- Upper body plate of an octocopter; 100 a year. Datum: body centre, y aft, mm.
- Arm roots, M3: (±95.6,-168.1) (±75.1,-188.6) (±54.6,-127.1) (±34.1,-147.6) (±102.1,188.6) (±122.6,168.1) (±61.1,147.6) (±81.6,127.1).
- Spine walls, M3: x ±46; y -98, -72, -42, -7, 29, 55, 81.
- Pillars: M3 (±51,-198) (±122,-129) (±45,155); M4 (±100,208) (±100,272).
- Wall tabs 14×2, along x: (±30,-224) (±91,-123).
- Mounted units, M3: board (±33,91) (±33,141); regulator (-60±11,-162±16); mast (-122,215±21); canopy lugs near (±74.5,-210.5) (±120,135).
- Grommets for 12 mm holes: (-85,-136) (105,134) (-122,215).
- Battery strap, 18 wide: (±36.6,-124).
- An 80×100 circuit board below, centred (0,-55), must lift out.
- Keep clear: tanks, x 57–165 each side, y ±117; engine, |x|<80, y>180; its loom, |x|<30, y>155.
- Load: 120 N m bending between the tanks, shared with a floor plate 42 mm below.

The tanks leave a waist 110 mm wide, and the circuit board needs a hatch of 82 × 103 mm in it. Two strips of 14 mm remain, each with a row of 3.4 mm screw holes. The bending puts 120 N m / 0.042 m = 2.9 kN into the plate. Over 2 × 10.6 × 2 mm of metal that is about 67 MPa, a quarter of the yield of 6061-T6, so 2 mm is enough.

A flat sheet with this many holes is a job for the laser. It needs no tool, and every position comes from one cut. The edges are broken afterwards, and the plate is anodised.

The outline keeps 2 mm from the tanks, which leaves room for rubber trim on the edge. Behind, it splits into two tails that reach the engine's pillars on either side of the engine, with a notch between them for the loom. The tab slots are 16.4 × 2.2 mm: their round ends lie beyond the square tabs, and the walls drop in with 0.2 mm of play.

CAD program (build123d, mm):

```python
"""Deck plate."""

import math
from bisect import bisect
from functools import cache
from itertools import accumulate
from build123d import *

FRONT_FORK_X, REAR_FORK_X, FORK_Y = 231, 258, 324
CLEAR = {2: 2.4, 3: 3.4, 4: 4.5, 5: 5.5}
ROOT_BLOCKS_AT = (206, 264)
LEG_DROP = 27.5
LEG_SPLAY = 19
LEG_L = 435
SOCKET_SEAT = 6
FOOT_D = 29
FOOT_SOLE = 6
DECK_T = 2
WALL_T = 2
BAY = 20
LOOM_NOTCH, HATCH = (34, 149), (82, 103)  # in the deck: for the engine's loom, and over the power board
DECK_OUTLINE = [(65, -229), (96, -197), (128, -140), (128, -119), (55, -119), (55, 119), (133, 119), (133, 244), (112, 256), (112, 282), (88, 282), (88, 175), (75, 164), (LOOM_NOTCH[0], 164), LOOM_NOTCH]
STANDOFFS = [(51, -198), (122, -129), (45, 155)]
BLOCK_BOLTS = 14.5
TAB_L = 14
SPINE_X = 46
CLIP_Y, STRAP_Y = -7, 29
SPINE_SCREWS = (-98, -72, -42, CLIP_Y, STRAP_Y, 55, 81)
NOSE_WALL_Y = -224
NOSE_TABS = (-30, 30)
BULKHEAD_AT = (91, -123)
BULKHEAD_TABS = (0,)
CANOPY_BASE = -40
CANOPY_FULL = 10
CANOPY_DRAFT = 3
CANOPY_ROWS = [
    (-250, 46, -26, 15, 0), (-248, 52, -10, 17, 0), (-244.5, 60, 14, 21, 0), (-239, 69, 38, 27, 3), (-230, 80, 60, 34, 6), (-216, 93, 80, 43, 8), (-196, 110, 96, 50, 9),
    (-170, 132, 107, 53, 9), (-145, 142, 112, 53, 9), (-115, 145, 115, 53, 9), (-70, 146, 117, 53, 9), (-20, 146, 118, 53, 9), (30, 146, 117, 53, 8), (80, 145, 114, 51, 8),
    (120, 142, 108, 47, 7), (148, 136, 98, 44, 5), (168, 127, 81, 40, 3), (180, 118, 54, 36, 1), (184, 114, 30, 34, 0), (187, 110, 4, 32, 0), (190, 107, -26, 30, 0),
]
FRONT_KNOB, REAR_KNOB = (86, -221, 22), (139, 140, 37)
CANOPY_LUG_SCREW = 15
HOSE_WAYS, GROMMET = [(-85, -136), (105, 134)], (12, 8, 14, 2)  # where the vent and the feed pass through deck and floor; hole, bore, flange and its thickness
STRAP_W = 18
ENGINE_AT = (13, 240, -8)
ISOLATORS_AT = (100, 32)
POWER_BOARD_Y = -55
ENGINE_BOARD_Y = 116
ENGINE_HOLES = (33, 25)
BATTERY_SIZE = (72, 138, 52)
BATTERY_STRAP_Y = -124
GNSS_AT = (-122, 215)
MAST_SCREWS = 21
SHUNT_AT = (-60, -162)
SHUNT_BOLTS = (11, 16)
DECK = BAY + DECK_T
ARM_HEIGHT = LEG_DROP + (SOCKET_SEAT + LEG_L + FOOT_SOLE) * math.cos(math.radians(LEG_SPLAY)) + (FOOT_D / 2 - 1) * math.sin(math.radians(LEG_SPLAY))
BODY = Pos(0, 0, ARM_HEIGHT)
CORNERS = [(-FRONT_FORK_X, -FORK_Y, -135), (FRONT_FORK_X, -FORK_Y, -45), (REAR_FORK_X, FORK_Y, 45), (-REAR_FORK_X, FORK_Y, 135)]
ARMS = [BODY * Pos(x, y) * Rot(0, 0, heading) for x, y, heading in CORNERS]  # at the fork, x outward


def corners(x, y, z=0):
    return [(a * x, b * y, z) for a in (-1, 1) for b in (-1, 1)]


def paired(points):
    """Points of the right half, each with its twin on the left."""
    return [(side * p[0], *p[1:]) for p in points for side in (-1, 1)]


def outline(points, radius=0):
    """A polygon whose corners are rounded by radius, or by a point's own third value."""
    with BuildSketch() as sketch:
        with BuildLine():
            Polyline(*[p[:2] for p in points], close=True)
        make_face()
        for p in points:
            if r := p[2] if len(p) > 2 else radius:
                fillet(sketch.vertices().sort_by_distance((*p[:2], 0))[0], r)
    return sketch.sketch


def whole(half):
    """An outline from its right half."""
    return half + [(-p[0], *p[1:]) for p in half[::-1]]


def upward(z, sketch, height, mode=Mode.ADD):
    extrude(Plane.XY.offset(z) * sketch, height, dir=(0, 0, 1), mode=mode)


def slot(length, width, turn=0):
    with BuildSketch() as sketch:
        SlotOverall(length, width, rotation=turn)
    return sketch.sketch


def blended(rows, parts):
    """More rows between the given ones, on curves that never overshoot them."""
    rates = [[(v - u) / (b[0] - a[0]) for u, v in zip(a, b)] for a, b in zip(rows, rows[1:])]
    slopes = [rates[0], *([2 * p * q / (p + q) if p * q > 0 else 0 for p, q in zip(a, b)] for a, b in zip(rates, rates[1:])), rates[-1]]
    out = []
    for k, t in [(k, n / parts) for k in range(len(rates)) for n in range(parts)]:
        h = rows[k + 1][0] - rows[k][0]
        out.append([(1 + 2 * t) * (1 - t) ** 2 * a + t * (1 - t) ** 2 * h * p + t * t * (3 - 2 * t) * b + t * t * (t - 1) * h * q for a, b, p, q in zip(rows[k], rows[k + 1], slopes[k], slopes[k + 1])])
    return out + [rows[-1]]


BLOCKS = [arm * Pos(-at, 0) for arm in ARMS for at in ROOT_BLOCKS_AT]
ROOT_BOLTS = [tuple((place * Pos(0, y)).position)[:2] for place in BLOCKS for y in (-BLOCK_BOLTS, BLOCK_BOLTS)]
POSTS = [(x, ENGINE_AT[1] + y) for x, y, _ in corners(*ISOLATORS_AT)]
BULKHEADS = [Pos(*at) for at in paired([BULKHEAD_AT])]
TABS = [wall * Pos(at, 0) for walls, tabs in ((BULKHEADS, BULKHEAD_TABS), ([Pos(0, NOSE_WALL_Y)], NOSE_TABS)) for wall in walls for at in tabs]
SPINE_HOLES, PILLARS = paired([(SPINE_X, y) for y in SPINE_SCREWS]), paired(STANDOFFS)


def about(y, size):
    """Four holes round a point on the centre line."""
    return [(a, y + b) for a, b, _ in corners(*size)]


def frame_plate(half, thickness):
    """What floor and deck share: the outline, the slots for the walls, and the holes of blocks, spine, standoffs, posts and hoses."""
    with BuildPart() as plate:
        upward(0, outline(whole(half), 4), thickness)
        for tab in TABS:
            upward(0, tab * slot(TAB_L + WALL_T + 0.4, WALL_T + 0.2), thickness, Mode.SUBTRACT)
        with Locations(ROOT_BOLTS + PILLARS + SPINE_HOLES):
            Hole(CLEAR[3] / 2)
        with Locations(HOSE_WAYS):
            Hole(GROMMET[0] / 2)
        with Locations(POSTS):
            Hole(CLEAR[4] / 2)
    return plate.part


MAST_HOLES = [(GNSS_AT[0], GNSS_AT[1] + y) for y in (-MAST_SCREWS, MAST_SCREWS)]
SHUNT_HOLES = [(SHUNT_AT[0] + x, SHUNT_AT[1] + y) for x, y, _ in corners(*SHUNT_BOLTS)]


@cache
def make_deck_plate():
    plain = MAST_HOLES + SHUNT_HOLES + about(ENGINE_BOARD_Y, ENGINE_HOLES)
    plain += [tuple((lug * Pos(-CANOPY_LUG_SCREW, 0)).position)[:2] for lug in CANOPY_LUGS]
    with BuildPart() as deck:
        add(frame_plate(DECK_OUTLINE, DECK_T))
        with BuildSketch():
            with Locations(plain):
                Circle(CLEAR[3] / 2)
            with Locations(GNSS_AT):
                Circle(GROMMET[0] / 2)
            with Locations(paired([(BATTERY_SIZE[0] / 2 + 0.6, BATTERY_STRAP_Y)])):  # for the battery's strap
                SlotOverall(STRAP_W + 4, 3, rotation=90)
            with Locations((0, POWER_BOARD_Y)):  # the power board is plugged and changed through it
                RectangleRounded(*HATCH, 4)
        extrude(amount=DECK_T, mode=Mode.SUBTRACT)
    return deck.part


def canopy_section(y, half, crest, groove, depth):
    """One row as points from the left rim over the two shoulders to the right rim."""
    high, n = crest - CANOPY_BASE, CANOPY_FULL
    channel = [(groove * at, share) for at, share in ((0, 1), (0.4, 1), (0.75, 1), (0.9, 1), (1, 0.86), (1.09, 0.5), (1.18, 0.14), (1.3, 0))]
    points = [(x, CANOPY_BASE + high * (1 - (x / half) ** n) ** (1 / n) - depth * share) for x, share in channel]
    first = math.atan2((points[-1][1] - CANOPY_BASE) / high, points[-1][0] / half)
    rays = [(math.cos(a), math.sin(a)) for a in (first * (1 - k / 1000) for k in range(1001))]
    fine = [(half * c / (c ** n + s ** n) ** (1 / n), CANOPY_BASE + high * s / (c ** n + s ** n) ** (1 / n)) for c, s in rays]
    run = [0, *accumulate(math.dist(a, b) for a, b in zip(fine, fine[1:]))]
    points += [fine[bisect(run, run[-1] * share) - 1] for share in (0.05, 0.13, 0.23, 0.34, 0.46, 0.59, 0.72, 0.86, 1)]
    lean = math.tan(math.radians(CANOPY_DRAFT)) / half
    return [Vector(x * (1 - lean * (z - CANOPY_BASE)), y, z) for x, z in [(-x, z) for x, z in points[:0:-1]] + points]


def canopy_lines(wall):
    """Its sections on the forming tool, or a wall outside it."""
    grid = [canopy_section(*row) for row in blended(CANOPY_ROWS, 2)]
    middle = grid[len(grid) // 2]
    steps = [0, *accumulate((b - a).length for a, b in zip(middle, middle[1:]))]

    def slope(points, k):
        return sum(((b - a).normalized() for a, b in zip(points[max(k - 1, 0):k + 1], points[max(k, 1):k + 2])), Vector())

    def normal(n, k):
        return slope(grid[n], k).cross(slope([row[k] for row in grid], n)).normalized()

    return [Edge.make_spline([p + wall * normal(n, k) for k, p in enumerate(row)], parameters=steps) for n, row in enumerate(grid)]


@cache
def canopy_face(wall):
    return Shell.make_loft([Wire(line) for line in canopy_lines(wall)]).face()


def knob_seats(near):
    """The right and the left place on the canopy's inside that lie nearest to a knob; z points out."""
    face = canopy_face(0)
    at = face.closest_points(Vertex(*near))[0]
    out = face.normal_at(at)
    out *= math.copysign(1, out.X)
    return [Plane(point, z_dir=way) for point, way in zip(paired([tuple(at)]), paired([tuple(out)]))]


KNOB_SEATS = knob_seats(FRONT_KNOB) + knob_seats(REAR_KNOB)
CANOPY_LUGS = [Pos(seat.origin.X, seat.origin.Y, DECK) * Rot(0, 0, math.degrees(math.atan2(seat.z_dir.Y, seat.z_dir.X))) for seat in KNOB_SEATS]

result = make_deck_plate()
```
